Operators of our welding positioner must be able to read the table's tilt with the power off. Design the graduated plate for it; 20 a year.

Everything is centred on the tilt axis. The plate lies on a round steel cap, 200 across, which four M10 screws hold on a 150 circle, 90° apart. The cap is fixed to the boom, which itself lifts from 9.5° to 40° above level and has a scale of its own. The boom's flange curves round the cap at radius 110 and stands 20 above its face. A spindle 28 across passes through the middle and turns as the table tilts. It carries a pointer that reaches to radius 92 and sweeps 150°, clockwise as the table tilts forward. A grease nipple stands on the cap at radius 65, midway between two of the screws, and must stay free.

The weldments vary, so the plate's zero is set after assembly. There's no load, but there's dust, spatter and the odd wipe with solvent.

Half a ring is enough for a 150° sweep, and it leaves the cap's other half, with the grease nipple, open. I laser-cut it from 2 mm aluminium, engrave it in the same set-up and anodise it, so no print can wear off.

The inner radius of 15 clears the spindle by 1. The outer radius is 105, which clears the boom's flange by 5.

Two of the cap's own screws hold it, through a curved slot 11 wide on the 150 circle. The slot's centre line runs over 145° and the screws take up 90, so the dial can be turned through 55° to set its zero.

Ticks stand every 5° from 5° to 175°, 0.5 wide and 0.3 deep, and end 3 inside the rim. Those at the tens are 14 long and reach in to radius 88, under the pointer's tip; the others are 8 long.

The pointer shows the tilt from the boom's line. The table's angle to the floor is that reading less the boom's angle, so with the table level the dial is set to read the boom's angle.

From 35 bare ticks nobody can read an angle without counting, so 30, 60, 90, 120 and 150 are engraved at every 30°, rising clockwise, 8 high and centred on radius 58. Their strokes are 1 wide and as deep as the ticks. There they clear the slot and the screw heads, and when the pointer hides one, its neighbours still show. The plate hangs below the spindle, so the figures stand with their feet to the rim; the other way up, 90 would read as 06.

The model, in build123d:

```python
"""Tilt dial."""

import math
from build123d import *

CLEAR = {3: 3.2, 4: 4.5, 5: 5.5, 6: 6.6, 8: 9, 10: 11, 12: 13.5, 16: 17.5, 20: 22, 24: 25}  # ISO 273
CAP_PCD = 150
CAP_M = 10
SCALE_T, TICK_W, TICK_DEEP = 2, 0.5, 0.3
DIAL_R = 105
DIAL_HUB = 15
DIAL_SLOT = (20, 165)
DIAL_TICKS = range(5, 176, 5)
TICK_IN = 3
TICK_L = (8, 14)  # plain ticks, and those at each ten degrees
FIGURES = range(30, 151, 30)
FIGURE_R, FIGURE_PITCH, STROKE_W = 58, 6.5, 1
STROKES = {  # the middle of each digit's line, which makes it 8 high
    "0": ((-2, -3.5), (2, -3.5), (2, 3.5), (-2, 3.5), (-2, -3.5)),
    "1": ((-1.5, 3.5), (0, 3.5), (0, -3.5), (-1.5, -3.5), (1.5, -3.5)),
    "2": ((-2, 3.5), (2, 3.5), (2, 0), (-2, 0), (-2, -3.5), (2, -3.5)),
    "3": ((-2, 3.5), (2, 3.5), (2, 0), (-2, 0), (2, 0), (2, -3.5), (-2, -3.5)),
    "5": ((2, 3.5), (-2, 3.5), (-2, 0), (2, 0), (2, -3.5), (-2, -3.5)),
    "6": ((2, 3.5), (-2, 3.5), (-2, -3.5), (2, -3.5), (2, 0), (-2, 0)),
    "9": ((-2, -3.5), (2, -3.5), (2, 3.5), (-2, 3.5), (-2, 0), (2, 0)),
}


def polar(radius, angle, centre=(0, 0)):
    return centre[0] + radius * math.cos(math.radians(angle)), centre[1] + radius * math.sin(math.radians(angle))


def sector(inner, outer, start, end):
    with BuildSketch() as shape:
        with BuildLine():
            CenterArc((0, 0), outer, start, end - start)
            CenterArc((0, 0), inner, start, end - start)
            Line(polar(inner, start), polar(outer, start))
            Line(polar(inner, end), polar(outer, end))
        make_face()
    return shape.sketch


def ticks(angles, radius, inward):
    with BuildSketch(Plane.XY.offset(SCALE_T)) as marks:
        for angle in angles:
            length = TICK_L[angle % 10 == 0]
            with Locations(Location(polar(radius + (-length if inward else length) / 2, angle), angle)):
                Rectangle(length, TICK_W)
    return marks.sketch


def figures(values, radius):
    """They rise clockwise, with their feet to the rim, as the dial hangs below the spindle."""
    with BuildSketch(Plane.XY.offset(SCALE_T)) as marks:
        for value in values:
            digits = str(value)
            at = Location(polar(radius, 180 - value), 270 - value)
            for k, digit in enumerate(digits):
                middle = (k - (len(digits) - 1) / 2) * FIGURE_PITCH
                for (ax, ay), (bx, by) in zip(STROKES[digit], STROKES[digit][1:]):
                    with Locations(at * Pos(middle + (ax + bx) / 2, (ay + by) / 2)):
                        Rectangle(abs(bx - ax) + STROKE_W, abs(by - ay) + STROKE_W)
    return marks.sketch


with BuildPart() as dial:
    with BuildSketch():
        add(sector(DIAL_HUB, DIAL_R, 0, 180))
        SlotArc(Edge.make_circle(CAP_PCD / 2, start_angle=DIAL_SLOT[0], end_angle=DIAL_SLOT[1]), CLEAR[CAP_M], mode=Mode.SUBTRACT)
    extrude(amount=SCALE_T)
    extrude(ticks(DIAL_TICKS, DIAL_R - TICK_IN, True), amount=-TICK_DEEP, mode=Mode.SUBTRACT)
    extrude(figures(FIGURES, FIGURE_R), amount=TICK_DEEP, dir=(0, 0, -1), mode=Mode.SUBTRACT)

result = dial.part
```
